A mains cord 20 mm thick enters a cabinet through a 2 mm aluminium panel. Its cable gland has an M32 × 1.5 thread, 12 mm long, and is put in from outside. Design the piece behind the panel that the gland screws into.

With the gland's axis as datum, the panel has a 32.4 mm hole there and four 4.5 mm holes on a 42 mm square round it, for M4 × 10 screws, also from outside.

Somebody may trip over the cord: allow a pull of 300 N. The fitter must be able to tighten the gland with the panel closed, when nobody can reach behind it. It is a dry place, indoors. One per machine, 40 machines a year.

A loose nut would turn with the gland once the panel is closed. A square plate held by its own four screws can't turn, so the gland is tightened from outside with one spanner.

The plate is 56 × 56 × 5 in 304 stainless, laser cut, then drilled and tapped. It needs no coating, so its threads stay clean. The middle is tapped M32 × 1.5. Of the gland's 12 mm, 2 pass the panel, and the remaining 10 fill all 5 mm of thread, just over three turns.

The M4 threads lie on the 42 mm square, 7 mm from the edges. The screws enter 8 mm, so they also use the full thickness. A 300 N pull on the cord draws the plate against the panel's back, so the screws don't carry it, and the plate spreads it over the thin panel round the hole.

CAD program (build123d, mm):

```python
"""Gland flange."""

from collections import namedtuple
from build123d import *

BOTH = (-1, 1)
Thread = namedtuple("Thread", "d pitch")
M4 = Thread(4, 0.7)
M32_FINE = Thread(32, 1.5)
PORT_FLANGE_T = 5
PORT_SCREWS = 42
PORT_FLANGE = 56


def grid(across, along, middle=(0, 0)):
    return [(middle[0] + i * across / 2, middle[1] + j * along / 2) for i in BOTH for j in BOTH]


def holes(d, spots, middle=(0, 0)):
    """Round holes in a sketch whose origin lies at middle."""
    with Locations(*[(u - middle[0], v - middle[1]) for u, v in spots]):
        Circle(d / 2, mode=Mode.SUBTRACT)


hole = M32_FINE.d
screws = PORT_SCREWS

with BuildPart() as flange:
    with BuildSketch():
        RectangleRounded(PORT_FLANGE, PORT_FLANGE, 4)
        Circle(hole / 2, mode=Mode.SUBTRACT)
        holes(M4.d, grid(screws, screws))
    extrude(amount=PORT_FLANGE_T)

result = flange.part
```
